- Job: holds the drive nut on the top end of a slide and acts as the slide's upper stop.
- Datum: lead-screw axis at the block's underside, mm.
- Nut: 7.96 across, 8 long, on the axis, with an M5 screw through it.
- Slide below: 50.8 wide, from 6.05 behind the axis to 4.45 ahead. It has 8-32 threads at x ±11.3, 0.8 behind the axis, 8.7 deep; the screws are 12.7 long with heads 4.2 high.
- Two springs, 4 across, pass upward at x ±20.6, 3 behind the axis.
- A coupling 14 across turns on the axis, its end 20 above the datum in the slide's home position. The block must meet it after 10.5 of upward travel, with up to 370 N in a stall; nothing else may touch it.
- Room: channel 52 wide, floor 6.35 behind the axis; 19 free ahead.
- 60 a year.

The stop fixes the height: 20 - 10.5 = 9.5. I mill the block from 6061-T6 and anodise it.

The nut's seat is bored 8 across and 8 deep from below, so the slide's end closes it in. Both are round, so the nut is bonded in with retaining compound, or it would turn with the screw. The motor's full 0.18 N m puts only 180 / (π x 8 x 8 x 4) = 0.2 MPa of shear on the bond. Above it a 1.5 thick shoulder with a 6 mm hole takes the nut's push in an upward stall: 370 / (π x 8 x 1.5) = 10 MPa in shear.

The screw heads sink 5.2, which puts them 1 below the top. Their counterbores, 7.6 across, begin 7.5 from the axis, outside the coupling's 7 mm radius, so the coupling's edge can't catch in them. The 12.7 screws then enter the slide by 8.4.

Two 4.5 holes pass the springs. The block is 50.8 wide, 0.6 clear of the channel on each side, and its back is flush with the slide's. It reaches 16.6 ahead of the axis with 7.5 corner cuts.

CAD program (build123d, mm):

```python
"""Drive block."""

from collections import namedtuple
from build123d import *

Thread = namedtuple("Thread", "d pitch core clear head key", defaults=(0, 0))
UNC8 = Thread(4.17, IN / 32, 3.45, 4.5, 6.85, 3.57)
LEAD = Thread(5, 0.5, 4.5, 6)  # ISO fine thread M5 x 0.5, 6H/6g: 78 nm a step at 6400 steps a turn; locks itself
BLOCK_SINK = (7.6, 5.2)
RAIL_SEAT = 6.35
GUIDE_T = 13
AXIS = 25.4  # depth of the screw's axis
NUT_D = 8
NUT_L = 8
FINE_W = 50.8
CARRIAGE_T = 10.5
CARRIAGE_BACK = RAIL_SEAT + GUIDE_T
BLOCK_T = 9.5
BLOCK_FRONT = 42
BLOCK_CORNER = 7.5
BLOCK_R = 3
BLOCK_SCREW_X = 11.3
SPRING_X = 20.6
SPRING_DEPTH = 22.4
SPRING_WAY = 4.5
SIDES = (-1, 1)


def shouldered(width, near, far, corner):
    """A rectangle whose two near corners are cut at 45 degrees."""
    x = width / 2
    return [(corner - x, near), (x - corner, near), (x, near + corner), (x, far), (-x, far), (-x, near + corner)]


BLOCK_OUTLINE = shouldered(FINE_W, AXIS - BLOCK_FRONT, AXIS - CARRIAGE_BACK, BLOCK_CORNER)
SPRING_WAYS = [(s * SPRING_X, AXIS - SPRING_DEPTH) for s in SIDES]


def sunk(thread, sink):
    CounterBoreHole(thread.clear / 2, sink[0] / 2, sink[1])


with BuildPart() as block:
    with BuildSketch():
        Polygon(*BLOCK_OUTLINE, align=None)
        fillet(vertices().group_by(Axis.Y)[-1], BLOCK_R)
    extrude(amount=BLOCK_T)
    Hole(LEAD.clear / 2)
    Hole(NUT_D / 2, NUT_L)
    with Locations((0, AXIS - CARRIAGE_BACK - CARRIAGE_T / 2, BLOCK_T)), GridLocations(2 * BLOCK_SCREW_X, 0, 2, 1):
        sunk(UNC8, BLOCK_SINK)
    with Locations(*SPRING_WAYS):
        Hole(SPRING_WAY / 2)

result = block.part
```
